- Closes the encoder end of a servo motor against hosed water and knocks; 30,000 are needed each year.
- Datum: the bracket's rear face and the shaft axis, y up.
- The bracket is 79.8 mm square with notched corners and has a cable turret on top, 26 mm wide, up to y = 49.3.
- Threads in the bracket: M3 at (±35.8, ±19.5), M2.5 at (±9, 44.3).
- Between the faces lies a rubber bead, 1.6 mm thick when free, which wants 15 to 30% of squeeze whatever the screw torque.
- Recesses for other screws, 7.4 mm across at (±21, ±35), lie outside the seal.
- Inside, a 50 mm round circuit board ends 9.4 mm behind the face and needs 6 mm more for components.
- A cable grommet, 10 mm across, lies in the joint on top, its axis 0.6 mm behind the face.
- Nothing may reach more than 25 mm behind the face, screw heads included.

Screw torque varies, so it mustn't set the seal. Six stops, 1.2 mm high, stand round the screw holes and meet the bracket; the 1.6 mm bead is then squeezed by 25% there, and a little less where the cover bows between screws.

Glass-filled PBT is stiff enough to span between the screws, and injection moulding gives stops, bosses and cable seat in one shot. Walls are 2.5 mm with 1° of draft.

The four M3 corners are sunk by 5 mm. That hides the 3.7 mm stack of washers and head and shortens the screws. Only the middle, where the board needs depth, rises into a round crown 2.5 mm higher; the cover ends 19 mm behind the bracket face.

Bosses carry the rim inward round the outside recesses, so the bead has a land to pass on. They are cored out to keep the walls even. Half of the grommet's 9.5 mm seat is moulded into the turret, with an M2.5 screw to each side to close the joint there.

The part in build123d (millimetres):

```python
"""Cover. The bracket's rear face lies at z = -73, since z = 0 is the motor's flange face; the cover reaches from there toward -z."""

from functools import cache
from math import cos, radians, sqrt, tan
from build123d import *

BOLT_CIRCLE = 90
HALF, EDGE_R = 39.9, 1.5
NOTCH_R = 5.3
NOTCH_SLOPE = 25
JOINT_Z = -73
EAR_Z = -84.5
COVER_Z = -89.5
END_Z = -92
DRAFT = 1
TIE_X, TIE_Y = 21, 35
RECESS_R = 35
EAR_X, EAR_Y, RELIEF_X, RELIEF_Y = 35.8, 19.5, 31, 15.5
WALL, CROWN_D, EAR_BOSS, TIE_BOSS, BOSS_BLEND = 2.5, 52, 9, 10.6, 1.5
GASKET_GAP = 1.2
STOP_D = 5.4
TURRET_W, TURRET_L, TURRET_Y = 26, 13, 49.3
CLAMP_X = 9
CLAMP_Y = 44.3
CLAMP_Z = -77.2
CLAMP_STOP = 4.6
SLEEVE_SEAT = 9.5
BOLT_XY = BOLT_CIRCLE / 2 / sqrt(2)
RIM_Z, CABLE_Z = JOINT_Z - GASKET_GAP, JOINT_Z - GASKET_GAP / 2
CUT = Mode.SUBTRACT


def corners(x, y):
    return [(x, y), (-x, y), (-x, -y), (x, -y)]


TIES = corners(TIE_X, TIE_Y)
EARS = corners(EAR_X, EAR_Y)
CLAMPS = [(-CLAMP_X, CLAMP_Y), (CLAMP_X, CLAMP_Y)]


def turned(*points):
    """A solid of revolution through (diameter, z) points; a third number rounds that corner."""
    with BuildPart() as solid:
        with BuildSketch(Plane.XZ) as section:
            Polygon(*[(d / 2, z) for d, z, *_ in points], align=None)
            for d, z, radius in (point for point in points if len(point) == 3):
                fillet(section.vertices().sort_by_distance((d / 2, z, 0))[0], radius)
        revolve(axis=Axis.Z)
    return solid.part


def raised(sketch, z0, z1, draft=0):
    """The sketch drawn from z0 to z1, narrowing by the draft."""
    with BuildPart() as solid:
        for face in sketch.faces():
            extrude(Pos(0, 0, z0) * (face if face.normal_at().Z * (z1 - z0) > 0 else -face), abs(z1 - z0), taper=draft)
    return solid.part


def rods(places, d, z0, z1, d1=None):
    """Upright pins or holes at (x, y) places."""
    return [Pos(*xy) * turned((0, z0), (d, z0), (d1 or d, z1), (0, z1)) for xy in places]


def outline(inset=0):
    """The housing's section: a square, notched round the mounting bolts."""
    arm, slope = BOLT_XY - NOTCH_R, radians(NOTCH_SLOPE)
    ramp = lambda x: BOLT_XY - (NOTCH_R + inset) / cos(slope) + (BOLT_XY - x) * tan(slope)
    with BuildSketch() as section:
        Polygon((0, 0), (HALF - inset, 0), (HALF - inset, ramp(HALF - inset)), (arm - inset, ramp(arm - inset)), (arm - inset, HALF - inset), (0, HALF - inset), align=None)
        fillet(section.vertices().sort_by_distance((arm, arm, 0))[0], NOTCH_R + inset)
        fillet([section.vertices().sort_by_distance(p)[0] for p in ((HALF, arm, 0), (arm, HALF, 0))], EDGE_R)
        mirror(about=Plane.YZ)
        mirror(about=Plane.XZ)
    return section.sketch


def reliefs(grow=0):
    """The four corners that are sunk for the cover screws."""
    with BuildSketch() as section:
        with Locations(*corners(RELIEF_X + 10, RELIEF_Y + 10)):
            RectangleRounded(20 + 2 * grow, 20 + 2 * grow, 3 + grow)
    return section.sketch


def turret(inset, z0, z1):
    with BuildPart() as block:
        with BuildSketch(mode=Mode.PRIVATE) as section:
            with Locations((0, TURRET_Y - inset - 6)):
                RectangleRounded(TURRET_W - 2 * inset, 12, 1.2)
        add(raised(section.sketch, z0, z1, DRAFT))
        fillet(block.faces().sort_by_distance((0, TURRET_Y - 6, 2 * z1 - z0))[0].edges(), 0.9)
    return block.part


def cable_way(d, y0=RECESS_R - 1, y1=TURRET_Y + 1):
    return Pos(0, y0, CABLE_Z) * Rot(-90, 0, 0) * turned((0, 0), (d, 0), (d, y1 - y0), (0, y1 - y0))


@cache
def make_cover():
    with BuildPart(mode=Mode.PRIVATE) as room:
        add(raised(outline(WALL + 0.1), RIM_Z, COVER_Z + WALL, DRAFT))
        add(rods(EARS, EAR_BOSS, RIM_Z, COVER_Z, EAR_BOSS + 0.6) + rods(TIES, TIE_BOSS, RIM_Z, COVER_Z, TIE_BOSS + 0.6), mode=CUT)
        fillet(room.edges().filter_by(lambda e: e.geom_type not in (GeomType.LINE, GeomType.CIRCLE)), BOSS_BLEND)  # where the bosses meet the walls
        add(raised(reliefs(WALL + 0.2), COVER_Z, EAR_Z + WALL, DRAFT), mode=CUT)
        for z in (EAR_Z + WALL, COVER_Z + WALL):  # where the sunk corners and the floor meet them
            fillet(room.edges().filter_by_position(Axis.Z, z - 0.01, z + 0.01).filter_by(lambda e: not e.is_interior), WALL / 2)
        add(turned((0, COVER_Z + WALL), (CROWN_D + 3.4, COVER_Z + WALL), (CROWN_D - 1.6, END_Z + WALL), (0, END_Z + WALL)))
    with BuildPart() as cover:
        add(raised(outline(0.1), RIM_Z, COVER_Z, DRAFT))
        add(raised(reliefs(), COVER_Z, EAR_Z, DRAFT), mode=CUT)
        fillet(cover.faces().sort_by(Axis.Z)[0].edges(), 0.8)
        add(turned((0, COVER_Z), (CROWN_D + 5, COVER_Z), (CROWN_D, END_Z), (0, END_Z)))
        add(turret(0.1, RIM_Z, CABLE_Z - TURRET_L / 2))
        add(rods(EARS, STOP_D, RIM_Z, JOINT_Z) + rods(CLAMPS, CLAMP_STOP, RIM_Z, JOINT_Z))  # the screws clamp these stops, which set the gasket's squeeze
        add([room.part, cable_way(SLEEVE_SEAT), *rods(EARS, 3.4, EAR_Z, JOINT_Z, 3.6), *rods(TIES, 6, RIM_Z, COVER_Z + WALL, 5.5)], mode=CUT)
        add(rods(CLAMPS, 2.8, CLAMP_Z, JOINT_Z, 2.9) + rods(CLAMPS, 5.4, CLAMP_Z, CABLE_Z - TURRET_L / 2, 5.5), mode=CUT)
    return cover.part


result = make_cover()
```
